- Level shade of a solar tracker's light sensor. It separates upper cells from lower ones, so that the tracker can tell whether the light is too high or too low.
- Datum: the head's centre line above the tilt axis; x rearward.
- Light cells: faces at x -18, 0.5 mm above and below this part. A shadow must reach them before the light is 5° off.
- Rests on a shelf from x -6.5 to 2, y ±19.5, which is notched at the front round the M3 screw named below.
- Two circuit modules stand above it on 3 mm spacers. Their M2 screws are at x -1.5, y ±6 and ±16, and enter 1.8 mm. The modules reach x 12.5 and y ±18.5.
- An upright shade straddles it on the centre line: slot 2.3 mm high, closed at x -30.8. An M3 screw joins them at x -7.5.
- 1,000 a year; dry, full sun.

Shadow angle sets the front edge. At x -30 it is 12 mm ahead of the cells, so with a 0.5 mm gap the shadow arrives at atan(0.5/12) = 2.4°, about half of what is allowed. It also stops 0.8 mm short of the end of the upright shade's slot.

At 2 mm thick the plate slides into the 2.3 mm slot and still gives the M2 screws 4.5 turns of thread, so the modules need no nuts on the shelf side. The 1.8 mm screw ends stay inside the sheet.

The plate is 44 x 40 mm, which extends 1.5 mm past the modules at the sides and rear. Its front corners are clipped by 3.5 mm for handling.

Laser-cut aluminium is opaque, stays flat in the sun and needs only tapping afterwards. The joining screw has a 3.4 mm hole. Two 4 mm holes between the module screws are left open.

The model, in CadQuery:

```python
"""Shade plate."""

import cadquery as cq

SIDES = (1, -1)
T = 2  # all aluminium plates
M2, M3 = 2, 3
CLEAR = {M2: 2.4, M3: 3.4}
SHADE_FRONT, SHADE_REAR, SHADE_HALF, SHADE_CORNER, SHADE_HOLE = -30, 14, 20, 3.5, 4
FIN_BOLT_X = -7.5
SENSOR_HOLE_Y = 5
SENSOR_X = -1.5
SENSOR_Y = 11
SENSOR_BOLTS = [(SENSOR_X, s * SENSOR_Y + k * SENSOR_HOLE_Y) for s in SIDES for k in SIDES]


def about_x(half):
    return half + [(x, -y) for x, y in reversed(half)]


half = [(SHADE_FRONT, SHADE_HALF - SHADE_CORNER), (SHADE_FRONT + SHADE_CORNER, SHADE_HALF), (SHADE_REAR, SHADE_HALF)]
shade = (
    cq.Workplane("XY")
    .polyline(about_x(half))
    .close()
    .extrude(T)
    .edges("|Z and (not >X)")
    .fillet(1)
    .edges("|Z and >X")
    .fillet(2)
    .faces(">Z")
    .workplane(origin=(0, 0, 0))
    .pushPoints(SENSOR_BOLTS)  # tapped for the upper modules
    .hole(M2)
    .pushPoints([(SENSOR_X, s * SENSOR_Y) for s in SIDES])
    .hole(SHADE_HOLE)
    .pushPoints([(FIN_BOLT_X, 0)])
    .hole(CLEAR[M3])
)

result = shade
```
